Under the trousers of a clothed robot, this part rounds out the front of the pelvis and holds up the waistband. It is fixed to the flat front of an aluminium bracket by four M3 threads, 38 mm to each side of the middle in two rows 34 mm apart; from the middle of the lower row, two press studs with M3 screws must sit 55 mm aside, 26 mm down and 38 mm forward, on faces that lean back by 5 degrees, and the cloth leaves room for 43 mm forward and 165 mm to each side. The torso turns just above the part, with its underside 43 mm over the lower row. The load is the weight and tug of a pair of trousers, and 40 are needed a year.

Cloth shows every edge beneath it, so the cover is a smooth half shell, 292 mm wide and 90 mm high. At 40 a year a mould wouldn't pay. Nylon powder printing also gives the posts and bosses without any thought for draft. A 2 mm wall is enough for trousers.

Four posts of 10 mm bridge the gap to the bracket. Each is hollow down to a 3 mm floor, so short M3 × 8 screws do, and their heads lie deep below the surface where the cloth can't catch them.

The studs need firm faces further forward than the shell. Two bosses, 15 mm across like the studs themselves, stand about 6 mm proud of it and lean with the cloth. Each has a 4 mm hole, 7 mm deep, for a metal insert. The studs can then be screwed in and replaced without wearing out a thread in the nylon.

The part in FreeCAD (millimetres):

```python
"""Pelvis cover. With two bosses for the trousers' press studs.
It is drawn where it sits on the robot, which faces -y: z = 0 is the floor, and the middle of the lower screw row, on the bracket's front, is at (0, -66, 850)."""

import math
import FreeCAD as App
import Part
from FreeCAD import Vector

HIP_Y = -10  # hip yaw axis
ROLL_TO_YAW, YAW_TO_PITCH = 45, 78  # down from the hip roll axis to the yaw module's face, and on to the pitch axis
THIGH, SHANK, ANKLE_Z = 330, 330, 65
HIP_BEND, KNEE_BEND = 12, 30  # the stance
ANKLE_BEND = KNEE_BEND - HIP_BEND
HIP_Z = ANKLE_Z + SHANK * math.cos(math.radians(ANKLE_BEND)) + THIGH * math.cos(math.radians(HIP_BEND)) + YAW_TO_PITCH + ROLL_TO_YAW
CLEARANCE = 3.4  # M3
HEAD = 5.5  # ISO 4762: head diameter
WAIST_BRACKET = (112, 50)  # width, height

COVER, POST_D, POST_FLOOR = 2, 10, 3
ROWS = ((800, -120, 120, -92), (830, -146, 146, -100), (890, -146, 146, -98))  # z, x0, x1, y0
FULLNESS = 3  # 2 for an ellipse, more for a fuller section
PART = -60  # the halves part across y here
STEP = 14  # between sections
POINTS = 25  # on each half section
BASE = HIP_Y - WAIST_BRACKET[0] / 2
SPOTS = [(x, z) for x in (-38, 38) for z in (850, 884)]

CLOTH = 1
HEM_Z = 852
STUD = (15, 4)
STUD_X = 55
STUD_BOSS = 8
SEAT_FRONT = ((-113.5, 790), (-108, HEM_Z - 0.5))  # y, z at the ends of the flat of the trousers' front


def running(steps):
    """Running total of the steps, from 0."""
    run = [0]
    for step in steps:
        run.append(run[-1] + step)
    return run


def even(rows, step):
    """Rows at even steps, on curves that pass through the given ones and never overshoot them."""
    steps = [math.hypot(b[0] - a[0], max(abs(v - u) for u, v in zip(a[1:], b[1:]))) for a, b in zip(rows, rows[1:])]
    rates = [[(v - u) / h for u, v in zip(a, b)] for a, b, h in zip(rows, rows[1:], steps)]
    slopes = [rates[0], *([2 * p * q / (p + q) if p * q > 0 else 0 for p, q in zip(a, b)] for a, b in zip(rates, rates[1:])), rates[-1]]
    run, out, count = running(steps), [], max(round(sum(steps) / step), 6)
    for i in range(count + 1):
        s = i * run[-1] / count
        k = min(sum(r <= s for r in run), len(steps)) - 1
        t, h = (s - run[k]) / steps[k], steps[k]
        out.append([(1 + 2 * t) * (1 - t) ** 2 * a + t * (1 - t) ** 2 * h * p + t * t * (3 - 2 * t) * b + t * t * (t - 1) * h * q
                    for a, b, p, q in zip(rows[k], rows[k + 1], slopes[k], slopes[k + 1])])
    return out


def spread(fine, count):
    """Points at even steps along a line of many."""
    run = running([a.distanceToPoint(b) for a, b in zip(fine, fine[1:])])
    points = [fine[0]]
    for k in range(1, count - 1):
        s = run[-1] * k / (count - 1)
        i = sum(r <= s for r in run) - 1
        points.append(fine[i] + (fine[i + 1] - fine[i]) * ((s - run[i]) / (run[i + 1] - run[i])))
    return points + [fine[-1]]


def net(inset=0):
    """Sections of the front half, each a list of points, inset from the outer surface."""
    outer = []
    turns = [math.pi * (1 - i / 199) for i in range(200)]
    power = 2 / FULLNESS
    for z, x0, x1, y0 in even(ROWS, STEP):
        half = (x1 - x0) / 2
        fine = [Vector(x0 + half + math.copysign(half * abs(math.cos(t)) ** power, math.cos(t)),
                       PART + round(abs(math.sin(t)), 9) ** power * (y0 - PART), z) for t in turns]
        outer.append(spread(fine, POINTS))
    if not inset:
        return outer
    grid = []
    for i, row in enumerate(outer):
        grid.append([])
        for j, p in enumerate(row):
            if j == 0:
                out = Vector(-1, 0, 0)
            elif j == len(row) - 1:
                out = Vector(1, 0, 0)
            else:
                along = row[j + 1] - row[j - 1]
                out = Vector(along.y, -along.x, 0).normalize()
            up = outer[min(i + 1, len(outer) - 1)][j] - outer[max(i - 1, 0)][j]
            grid[-1].append(p - out * (inset * min(math.hypot(1, up.dot(out) / up.z), 5)))
    return grid


def curve(points):
    spline = Part.BSplineCurve()
    spline.interpolate(Points=points, Parameters=[float(k) for k in range(len(points))])
    return spline.toShape()


def panel(wall):
    """The front half as a shell, open at its parting and at both ends."""
    wires = [Part.Wire([curve(a), Part.makeLine(a[-1], b[-1]), curve(b[::-1]), Part.makeLine(b[0], a[0])]) for a, b in zip(net(), net(wall))]
    return Part.makeLoft(wires, True, False, False, 8)


def filled(inset):
    """The front half as a solid."""
    wires = [Part.Wire([curve(a), Part.makeLine(a[-1], a[0])]) for a in net(inset)]
    return Part.makeLoft(wires, True, False, False, 8)


# A half shell with posts, whose screws sit at the foot of deep counterbores
FRONT = Vector(0, -1, 0)
core = filled(COVER / 2)
solids, rooms = [], []
for x, z in SPOTS:
    solids.append(Part.makeCylinder(POST_D / 2, 200, Vector(x, BASE, z), FRONT).common(core))
    rooms.append(Part.makeCylinder(CLEARANCE / 2, 200, Vector(x, BASE, z), FRONT))
    rooms.append(Part.makeCylinder((HEAD + 0.5) / 2, 200 - POST_FLOOR, Vector(x, BASE - POST_FLOOR, z), FRONT))

# The bosses that carry the press studs
(low_y, low_z), (top_y, top_z) = SEAT_FRONT
normal = Vector(0, low_z - top_z, top_y - low_y).normalize()
for x in (STUD_X, -STUD_X):
    on_seat = Vector(x, low_y + (top_y - low_y) * (HIP_Z - low_z) / (top_z - low_z), HIP_Z)
    face = on_seat - normal * (2 * CLOTH + STUD[1])
    solids.append(Part.makeCylinder(STUD[0] / 2, STUD_BOSS, face - normal * STUD_BOSS, normal))
    rooms.append(Part.makeCylinder(4 / 2, 7, face, normal * -1))

cover = panel(COVER).multiFuse(solids).cut(rooms)

result = cover
Part.show(result)
```
